A small motor lies flat while the gears it drives stand upright; this gear turns the corner and reduces 3 to 1. It spins free at 3,200 rpm on a fixed 2 mm steel pin, between a boss at height 0 and another at 5.75 mm, in a round room 18.2 mm across. The motor's nylon pinion (10 teeth, module 0.5, shift +0.3) has its axis at height 7.45, pointing at the pin, with teeth from 3 to 9 mm away from it; a fixed rib below, with its top at 3, can steady the gear there. A nylon wheel of 34 teeth, shift −0.3, stands 11 mm off between 0.55 and 2.55, and is to turn 3.4 times slower. The motor stalls at 3.5 N mm. Make 100,000 a year.

A face gear accepts a plain spur pinion and small errors in the motor's position along its axis, which a bevel pair would not. Acetal runs freely on steel and against both nylon mates.

- Three to one gives 30 crown teeth, 1.35 long, from radius 7.3 to 8.6, where the motor's pinion reaches them.
- They stand on a disc 17.4 across and 1.2 thick. Its underside runs 0.05 above the rib, which backs it where the pinion pushes down.
- Below is the 10-tooth pinion, 3 long with shift +0.3. Its force at stall is 3.5 × 3 / 2.5 = 4.2 N.
- The bore is 2.1, which gives 0.1 of play on the pin. It runs the full 5.6 mm height, through a hub above the disc, so that the gear does not tilt under the off-centre push.
- The mould parts under the disc, with the crown teeth in one half and the pinion in the other.

The model, in CadQuery:

```python
"""Crown gear. The lower boss, the brief's height 0, is at z = 31.55 here, and the gear's underside at 31.6."""

import math
import cadquery as cq

FREE_D = 2.1
MODULE = 0.5
BACKLASH = 0.1
PINION = (10, 0.3)
CROWN_TEETH = 30
CROWN_DISC_D = 17.4
CROWN_Z = (31.6, 34.6)
MOTOR_Z = 39
HOOD_Z = 37.5
HUB_D = 4.2


def polar(radius, degrees):
    return radius * math.cos(math.radians(degrees)), radius * math.sin(math.radians(degrees))


def involute(angle):
    return math.tan(angle) - angle


def half_tooth(module, gear, radius):
    """Half the angle that a 20 degree involute tooth takes up at that radius."""
    teeth, shift = gear
    pressure = math.radians(20)
    base = module * teeth / 2 * math.cos(pressure)
    thick = module * (math.pi / 2 + 2 * shift * math.tan(pressure)) - BACKLASH / 2
    return thick / (module * teeth) + involute(pressure) - involute(math.acos(min(base / radius, 1)))


def spur(module, gear, z0, z1):
    """A spur gear from z0 to z1, with a tooth on +x."""
    teeth, shift = gear
    pitch = module * teeth / 2
    root, tip = pitch - module * (1.2 - shift), pitch + module * (1 + shift)
    while 2 * tip * half_tooth(module, gear, tip) < 0.26 * module:
        tip -= 0.01
    foot = max(pitch * math.cos(math.radians(20)), root + 0.05)
    flank = lambda radius, side: polar(radius, side * math.degrees(half_tooth(module, gear, radius)))
    radii = [foot + (tip - foot) * k for k in (0, 0.15, 0.4, 0.7, 1)]
    base = cq.Workplane("XY", origin=(0, 0, z0))
    tooth = (
        base.moveTo(*flank(root - 0.2, 1))
        .lineTo(*flank(foot, 1))
        .spline([flank(radius, 1) for radius in radii[1:]], includeCurrent=True)
        .lineTo(*flank(tip, -1))
        .spline([flank(radius, -1) for radius in radii[-2::-1]], includeCurrent=True)
        .lineTo(*flank(root - 0.2, -1))
        .close()
        .extrude(z1 - z0)
    )
    wheel = base.circle(root).extrude(z1 - z0)
    for k in range(teeth):
        wheel = wheel.union(tooth.rotate((0, 0, 0), (0, 0, 1), 360 * k / teeth))
    return wheel


def crown_depth(module, pinion):
    return module * (1.15 + pinion[1])


def crown_teeth(module, teeth, pinion, z):
    """Face gear teeth that stand up about the pitch plane z, one on +x; at each radius they are the rack that suits the pinion."""
    pitch, sections = module * pinion[0] / 2, []
    top, bottom = 0.85 * module * (1 - pinion[1]), -crown_depth(module, pinion) - 0.05
    for share in (0.97, 1.05, 1.15):
        rolling = pitch * share
        slope = math.tan(math.acos(math.cos(math.radians(20)) / share))
        half = lambda height: rolling * (math.pi / pinion[0] - half_tooth(module, pinion, rolling)) + (pitch - height - rolling) * slope - BACKLASH / 2
        radius = module * teeth / 2 * share
        corners = [(half(bottom), bottom), (half(top), top), (-half(top), top), (-half(bottom), bottom)]
        sections.append(cq.Wire.makePolygon([cq.Vector(radius, y, z + height) for y, height in corners], close=True))
    tooth = cq.Solid.makeLoft(sections, True)
    return cq.Workplane("XY").newObject(
        [tooth.rotate(cq.Vector(0, 0, 0), cq.Vector(0, 0, 1), 360 * k / teeth) for k in range(teeth)]
    )


def bore(d, z0, z1):
    """A hole along z for a steel pin, with a lead-in at both ends."""
    return (
        cq.Workplane("XZ")
        .polyline([(0, z0), (d / 2 + 0.15, z0), (d / 2, z0 + 0.3), (d / 2, z1 - 0.3), (d / 2 + 0.15, z1), (0, z1)])
        .close()
        .revolve(360, (0, 0), (0, 1))
    )


plane, top = MOTOR_Z - MODULE * PINION[0] / 2, HOOD_Z - 0.3
seat = cq.Workplane("XY", origin=(0, 0, CROWN_Z[1]))
disc = seat.circle(CROWN_DISC_D / 2).extrude(plane - crown_depth(MODULE, PINION) - CROWN_Z[1])
hub = seat.circle(HUB_D / 2).extrude(top - CROWN_Z[1])

result = (
    spur(MODULE, PINION, *CROWN_Z)
    .union(disc)
    .union(hub)
    .union(crown_teeth(MODULE, CROWN_TEETH, PINION, plane))
    .cut(bore(FREE_D, CROWN_Z[0], top))
)
```
